A stainless block at up to 200 °C sticks out of the front of a laboratory instrument, just above the place where users change a glass tube, and this cover keeps their fingers off it. Measured from the tube's vertical axis and the block's underside, the block is 32 mm wide and 13 mm high and reaches 18 mm forward, a 3 mm silicone pad lies on top of it and another under it, a 6 mm needle port rises on the axis to a height of 28 mm, and the case front stands 14 mm behind. Under the block a bare steel fitting, 22 mm across flats, takes the nut; port and fitting are one piece, brazed to the block, and get as hot. The hand nut that holds the glass begins 14.5 mm below the block and must stay free to turn; the cover is knocked by hands and wiped with ethanol, and 500 are made a year.

Fingers must meet a cover and not the hot block, so the hood has to touch the block as little as it can. It is 1.5 mm DC01 steel, laser-cut, bent and powder coated, since 500 a year won't repay a press tool.

The top rests on the silicone pad. The sides and front stand 2.5 mm off the block, with air between. Two M3 set screws, one through each side, grip the block 15 mm ahead of the axis with their tips only. Each has a drawn collar, which makes the thread 1.5 + 1.3 = 2.8 mm long.

The skirt is 19 mm high. It ends 1.5 mm below the block, so it hides the hot sides and stays 13 mm above the nut. The lower pad takes 1.5 mm of that and the bare fitting stands in the rest, so it is no place for fingers until the block has cooled. An 8 mm hole clears the needle port by 1 mm, and the open back stops 1.5 mm short of the case. The port stands 28 - 17.5 = 10.5 mm out of the hood. The hood covers neither the port nor the fitting, and both get as hot as the block, so its front carries a hot-surface sign, black on a yellow triangle. The sign is 12 mm high and leaves 2 mm above and below it on the 19 - 3 = 16 mm of flat front. It is printed on the powder coat in two-part epoxy ink and baked, to stand the ethanol. A sign only warns: the block still has to cool before the glass is changed, and the writer of the user's instructions is asked to say so. How hot the paint gets is still to be tested, and whether the ink lasts at that heat.

CAD program (FreeCAD, mm):

```python
"""Mount hood.

The origin lies under the case's front right corner; x runs to the rear, y to the left, z up.
The glass tube's axis is at x = -16, y = 98, and the block's underside at z = 414.
A hot-surface sign 12 mm high is printed in the middle of the flat front, after the powder coat.
"""

import FreeCAD as App
import Part
from FreeCAD import Vector
import math

X, Y, Z = Vector(1, 0, 0), Vector(0, 1, 0), Vector(0, 0, 1)

T, BEND = 1.5, 1.5  # sheet, and its inner bend radius
CORNER = T + BEND
COVER_FRONT = -2
COLLAR_H = 1.3
MOUNT_X, MOUNT_Y, OVEN_Z = -16, 98, 414
MOUNT_H = 13
PAD_T, HOOD_FRONT, HOOD_W, HOOD_H = 3, -38, 40, 19
HOOD_SCREWS = [(Vector(-31, MOUNT_Y + s * HOOD_W / 2, 421), Y * s) for s in (-1, 1)]


def block(xs, ys, zs):
    return Part.makeBox(xs[1] - xs[0], ys[1] - ys[0], zs[1] - zs[0], Vector(xs[0], ys[0], zs[0]))


def about(middle, width):
    return middle - width / 2, middle + width / 2


def fold(corner, inward, length, along):
    """A bend down from the top sheet, with a leg that ends at length, outside."""
    def at(across, down):
        return corner + inward * across - Z * down

    outer = CORNER - CORNER * math.sqrt(0.5)
    inner = CORNER - BEND * math.sqrt(0.5)
    profile = Part.Wire([
        Part.makeLine(at(0, length), at(0, CORNER)),
        Part.Arc(at(0, CORNER), at(outer, outer), at(CORNER, 0)).toShape(),
        Part.makeLine(at(CORNER, 0), at(CORNER, T)),
        Part.Arc(at(CORNER, T), at(inner, inner), at(T, CORNER)).toShape(),
        Part.makeLine(at(T, CORNER), at(T, length)),
        Part.makeLine(at(T, length), at(0, length)),
    ])
    return Part.Face(profile).extrude(along)


top = OVEN_Z + MOUNT_H + PAD_T + T
sides, rear = about(MOUNT_Y, HOOD_W), COVER_FRONT - 1.5
bend_x = HOOD_FRONT + CORNER
bend_y = sides[0] + CORNER, sides[1] - CORNER

hood = block((bend_x, rear), bend_y, (top - T, top))
parts = [
    fold(Vector(HOOD_FRONT, bend_y[0], top), X, HOOD_H, Y * (bend_y[1] - bend_y[0])),
    fold(Vector(bend_x, sides[0], top), Y, HOOD_H, X * (rear - bend_x)),
    fold(Vector(bend_x, sides[1], top), Y * -1, HOOD_H, X * (rear - bend_x)),
]

flat = top - HOOD_H, top - CORNER - T
for y in (sides[0], sides[1] - T):
    parts.append(block((HOOD_FRONT, rear), (y, y + T), flat))
parts.append(block((HOOD_FRONT, HOOD_FRONT + T), about(MOUNT_Y, HOOD_W - 2 * T - 0.6), flat))

# Drawn collars, tapped M3
holes = [Part.makeCylinder(8 / 2, T, Vector(MOUNT_X, MOUNT_Y, top - T))]
for place, way in HOOD_SCREWS:
    parts.append(Part.makeCylinder((3 + T) / 2, T + COLLAR_H, place, way * -1))
    holes.append(Part.makeCylinder(3 / 2, T + COLLAR_H, place, way * -1))

hood = hood.multiFuse(parts).removeSplitter()
hood = hood.cut(holes).removeSplitter()

result = hood
Part.show(result)
```
